Four leads, 3 to 7 mm thick, run along the open deck of a warehouse vehicle and need cover from hands, tools and falling parts. Distances are from the step in front of the deck and from the centreline. The leads come up through a slot 24 mm wide and 70 mm long, centred 52 mm back and 259 mm to the left, and leave toward the rear about 740 mm back. A removable cover ends 241 mm to the left, and the deck itself ends at 290 mm. It must be possible to lay the leads first and cover them afterwards. Twenty vehicles a year each need one.

A channel laid open side down covers leads that are already in place. Catalogue 6063 channel, 40 x 40 mm with 2 mm walls, fits the 49 mm between cover and deck edge and leaves 2 mm beside the cover. It is only sawn to 736 mm, drilled and powder coated.

It starts 4 mm behind the step, so it spans the whole slot and keeps the leads' bend under cover.

Two M5 screws go through the top into 38 mm spacers on the deck. These are as tall as the inside, so tightening cannot bend the walls. The holes are 11 mm off the middle, toward the deck's edge. Beside an 8 mm hexagon spacer, 24 mm of clear width then remains for the leads.

CAD program (OpenSCAD, mm):

```openscad
/*
Cable duct, drawn standing on its front end: z runs to the rear, x to the right, and y down from the outside of its top.
The lengthwise values in DUCT_Y and DUCT_SCREWS count from the vehicle's front face, 820 mm ahead of the step.
*/

$fn = 96;

CLEAR_5 = 5.5;  // clearance hole for M5
BAR = 40;
DUCT_X = -263;
DUCT_Y = [824, 1560];
DUCT_SCREWS = [[-274, 960], [-274, 1480]];
CHANNEL_WALL = 2;
eps = 0.01;

module channel_section(width, height) {
    difference() {
        translate([-width / 2, 0])
            square([width, height]);
        translate([-width / 2 + CHANNEL_WALL, CHANNEL_WALL])
            square([width - 2 * CHANNEL_WALL, height - CHANNEL_WALL + eps]);
    }
}

difference() {
    linear_extrude(DUCT_Y[1] - DUCT_Y[0])
        channel_section(BAR, BAR);
    for (p = DUCT_SCREWS)
        translate([p[0] - DUCT_X, -eps, p[1] - DUCT_Y[0]])
            rotate([-90, 0, 0])
                cylinder(d = CLEAR_5, h = CHANNEL_WALL + 2 * eps);
}
```
